- Hollow shaft of a robot joint's motor: 4,950 rpm, 0.51 N m peak, 49 N thrust either way. 1,500 a year.
- Datum: front end; distances run rearwards.
- A 15 mm tube turns slowly inside, full length; its seal, 17.8 × 2, sits in the front end.
- Gear cam: 24.8 bore over the first 1.5; four M2 on a 21 circle from 45°.
- Seal sleeve: 24.77 bore, pressed on, 1.6 to 11.9.
- Bearings: 25 bore, 11.9 to 15.9, locating; 20 bore, 28.5 to 32.5, floating.
- Rotor: 22 bore, 18.7 to 27.7, bonded, with a 2 × 2 × 6 key.
- Brake hub: 19 bore with flats 18.2 apart, 42.15 to 44.15; 0.44 N m.
- Encoder shim: 19 × 26, clamped between hub and carrier; 0.2 thick as drawn, chosen from 0.1 to 0.4 at assembly, and the carrier moves with it.
- Magnet carrier: from 44.35, 19 bore for 1.7, then M18 × 0.5 to 48.6.
- Room: 30 across between front bearing and rotor; 21 from 34.2 to 40.2.

Torque hardly loads this shaft: at the 19.8 mm waist, 0.44 N m gives 0.5 MPa. What matters is thin walls, true running and low inertia, so it is turned from 7075 and hard anodised.

The bore is 15.6 mm, which clears the tube by 0.3 mm. Outside, the diameters fall from a 26.6 mm collar in both directions, so everything slides on from its own end. The collar stops the front bearing on one side and the rotor on the other. Both journals, the sleeve seat and the bore are cut in one chucking.

The front journal is 24.99 mm, a slip fit, because sleeve and collar clamp that ring. The rear one is 20.005 mm, a light press.

Flats 18.17 mm apart drive the hub. A plain 18.99 mm land, not the thread, centres the magnet carrier. The thread relief leaves a wall of 0.85 mm, but it bears only the clamping of hub and carrier. The thinnest place is the 0.6 mm between the cam's threads and the tube seal's seat.

The model, in build123d:

```python
"""Motor shaft."""

import math
from build123d import *

OUTPUT_H, SPLINE_H, NECK_H = 5, 4, 1
RING_H = 14.1
BRIM_H = 2.4
MOTOR_H = 16
SEAM, EDGE, LEAD_IN = 0.2, 0.3, 0.5  # chamfers
SLIP = 0.03
GLUE = 0.04
BEARING_FIT = 0.01
PILOT = 0.01
SPLINE_Z = OUTPUT_H
INNER_RING_Z = SPLINE_Z + SPLINE_H
RING_Z = INNER_RING_Z + NECK_H
BRIM_Z = RING_Z + RING_H
MOTOR_Z = BRIM_Z + BRIM_H
MIDDLE_Z = MOTOR_Z + MOTOR_H
M2, M3 = 2, 3
PITCH = {M2: 0.4, M3: 0.5}
DRILL_POINT = 140
CAM_Z = 8.3
CAM_H = 5.5
CAM_PCD, CAM_ANGLES, CAM_THREAD = 21, range(45, 360, 90), 5.5
TUBE_SEAL = (15, 17.8, 2)
SEAL_ROOM = 0.1
STACK_H = 8
STACK_Z = 33
ROTOR_BORE = 22
ROTOR_H = 9
ROTOR_Z = STACK_Z - (ROTOR_H - STACK_H) / 2
KEY_W, KEY_L, KEY_DEPTH = 2, 6, 1.2  # DIN 6885 A
FRONT_BEARING, REAR_BEARING = (25, 32, 4), (20, 27, 4)  # 6705 and 6704, with C3 clearance for the warm aluminium shaft
FRONT_JOURNAL_D, REAR_JOURNAL_D = FRONT_BEARING[0] - BEARING_FIT, REAR_BEARING[0] + BEARING_FIT / 2  # a slip fit and a light press
FRONT_BEARING_Z = 25.7
REAR_BEARING_Z = 42.3
SHAFT_END_D = 24.8
WEB_TOP = 5.5
BRAKE_Z = MIDDLE_Z + WEB_TOP
BRAKE_H = 6
AIR_GAP = 0.15
ARMATURE_T = 1.5
HUB_H = 2
HUB_BORE = 19
HUB_FLATS = 18.2
HUB_CLEAR = 0.3
POLE_Z = BRAKE_Z + BRAKE_H
ARMATURE_Z = POLE_Z + AIR_GAP
DISC_Z = ARMATURE_Z + ARMATURE_T
HUB_Z = DISC_Z + HUB_CLEAR
NUT_D = 18
RELIEF_D = 17.3
RELIEF_W = 1.3
SHIM = (19, 26, 0.2)  # DIN 988
CARRIER_Z = HUB_Z + HUB_H + SHIM[2]
CARRIER_H = 4.25
SHAFT_PILOT_H = 1.3
SHAFT_Z, SHAFT_BORE, COLLAR_D, WAIST_D = CAM_Z + CAM_H, 15.6, 26.6, 19.8
SHAFT_L = CARRIER_Z + CARRIER_H - SHAFT_Z
FRONT_SEAT, ROTOR_SEAT, REAR_SEAT, HUB_SEAT = (z - SHAFT_Z for z in (FRONT_BEARING_Z, ROTOR_Z, REAR_BEARING_Z, HUB_Z))
NUT_SEAT = CARRIER_Z + SHAFT_PILOT_H - SHAFT_Z
TUBE_ROOM_H = TUBE_SEAL[2] + SEAL_ROOM
KEY_AT = ROTOR_SEAT + ROTOR_H / 2
MOTOR_SHAFT = [
    (SHAFT_END_D, 0, EDGE), (SHAFT_END_D, FRONT_SEAT), (FRONT_JOURNAL_D, FRONT_SEAT + LEAD_IN), (FRONT_JOURNAL_D, FRONT_SEAT + FRONT_BEARING[2]),
    (COLLAR_D, FRONT_SEAT + FRONT_BEARING[2]), (COLLAR_D, ROTOR_SEAT), (ROTOR_BORE - GLUE, ROTOR_SEAT), (ROTOR_BORE - GLUE, REAR_SEAT, EDGE),
    (REAR_JOURNAL_D, REAR_SEAT), (REAR_JOURNAL_D, REAR_SEAT + REAR_BEARING[2]), (WAIST_D, REAR_SEAT + REAR_BEARING[2] + LEAD_IN),
    (WAIST_D, HUB_SEAT), (HUB_BORE - PILOT, HUB_SEAT), (HUB_BORE - PILOT, NUT_SEAT, SEAM),
    (NUT_D, NUT_SEAT), (NUT_D, SHAFT_L, EDGE), (SHAFT_BORE, SHAFT_L, SEAM),
    (SHAFT_BORE, TUBE_ROOM_H), (TUBE_SEAL[1], TUBE_ROOM_H), (TUBE_SEAL[1], 0, SEAM)]


def polar(r, angle):
    return r * math.cos(math.radians(angle)), r * math.sin(math.radians(angle))


def on_circle(d, angles, z=0):
    return [(*polar(d / 2, a), z) for a in angles]


def chamfered(section):
    """The corners of a section as (radius, height), with its chamfers cut."""
    points, out = [Vector(p[0] / 2, p[1]) for p in section], []
    for k, (corner, at) in enumerate(zip(section, points)):
        if len(corner) == 3:
            out += [at + (points[j % len(points)] - at).normalized() * corner[2] for j in (k - 1, k + 1)]
        else:
            out.append(at)
    return [(p.X, p.Y) for p in out]


def half_section(section):
    with BuildSketch(Plane.XZ) as sketch:
        Polygon(*chamfered(section), align=None)
    return sketch.sketch


def annulus(d, bore, z=0):
    with BuildSketch(Plane.XY.offset(z)) as sketch:
        Circle(d / 2)
        Circle(bore / 2, mode=Mode.SUBTRACT)
    return sketch.sketch


def circles(d, places, z=0):
    with BuildSketch(Plane.XY.offset(z)) as sketch:
        with Locations(*[p[:2] for p in places]):
            Circle(d / 2)
    return sketch.sketch


def point_length(d):
    return d / 2 / math.tan(math.radians(DRILL_POINT / 2))


def core_depth(size, thread):
    return thread + 3 * PITCH[size]


def blind_hole(d, depth):
    """A drilled hole that goes down from z = 0."""
    with BuildPart() as hole:
        revolve(half_section([(0, -depth - point_length(d)), (d, -depth), (d, 0), (0, 0)]), Axis.Z)
    return hole.part


def blind_thread(size, thread):
    with BuildPart() as hole:
        add(blind_hole(size - PITCH[size], core_depth(size, thread)))
        extrude(circles(size, [(0, 0)]), -thread)
    return hole.part


UPWARD = (180, 0, 0)

with BuildPart() as shaft:
    revolve(half_section(MOTOR_SHAFT), Axis.Z)
    extrude(annulus(HUB_BORE, RELIEF_D, NUT_SEAT), RELIEF_W, mode=Mode.SUBTRACT)
    with Locations((0, 0, HUB_SEAT)), PolarLocations((HUB_FLATS - SLIP) / 2, 2):
        Box(1, HUB_BORE, NUT_SEAT - HUB_SEAT, align=(Align.MIN, Align.CENTER, Align.MIN), mode=Mode.SUBTRACT)
    with BuildSketch(Plane.YZ.offset(ROTOR_BORE / 2 - KEY_DEPTH)), Locations((0, KEY_AT)):
        SlotOverall(KEY_L, KEY_W, rotation=90)
    extrude(amount=KEY_W, mode=Mode.SUBTRACT)
    with Locations(*on_circle(CAM_PCD, CAM_ANGLES)):
        add(blind_thread(M2, CAM_THREAD), rotation=UPWARD, mode=Mode.SUBTRACT)

result = shaft.part
```
